When a car's damper is nearly closed, a urethane stop with a 30 mm foot lands on this part with up to 10 kN; it also keeps dirt off the seal, and has to come off for a rebuild. Its datum is the top face of a steel closure ring (22 mm bore, 42.3 mm outside) through which a 16 mm rod runs. The damper tube round that ring ends 1 mm lower, is 50.1 mm across with a 0.5 mm chamfer, and has a groove from 8 to 11 mm below the datum, filled by the bead of a rubber cuff whose 52 mm bore surrounds it all. The yearly need is 20,000.

The closure ring can take the blow, so the cap only has to lie flat on it and spread the load. Thin sheet is enough: 0.8 mm DC01, which draws easily, zinc plated.

The skirt's 50 mm bore grips the 50.1 mm tube by friction, so the cap presses on and can be knocked off without threads or clips. It reaches 7.5 mm down and so stops 0.5 mm short of the cuff's bead. Outside it is 51.6 mm, which just clears the cuff.

Drawing needs a rounded corner, here 2 mm inside. The tube ends 1 mm lower and is chamfered, which makes room for it. The 20 mm hole leaves 2 mm round the rod and covers the edge of the ring's bore.

Blank, draw, trim and pierce are all press work, which suits the volume.

The model, in CadQuery:

```python
"""Bump cap."""

import cadquery as cq

CAP_BORE, CAP_T, CAP_H, CAP_HOLE, CAP_ROUND = 50, 0.8, 7.5, 20, 2  # pressed on, and knocked off for a rebuild

hole = CAP_HOLE
depth = CAP_H

d = CAP_BORE + 2 * CAP_T
outer_round = CAP_ROUND + CAP_T

result = (
    cq.Workplane("XZ")
    .moveTo(hole / 2, 0)
    .lineTo(CAP_BORE / 2 - CAP_ROUND, 0)
    .tangentArcPoint((CAP_ROUND, -CAP_ROUND))
    .lineTo(CAP_BORE / 2, -depth)
    .lineTo(d / 2, -depth)
    .lineTo(d / 2, CAP_T - outer_round)
    .tangentArcPoint((-outer_round, outer_round))
    .lineTo(hole / 2, CAP_T)
    .close()
    .revolve(360, (0, 0, 0), (0, 1, 0))
)
```
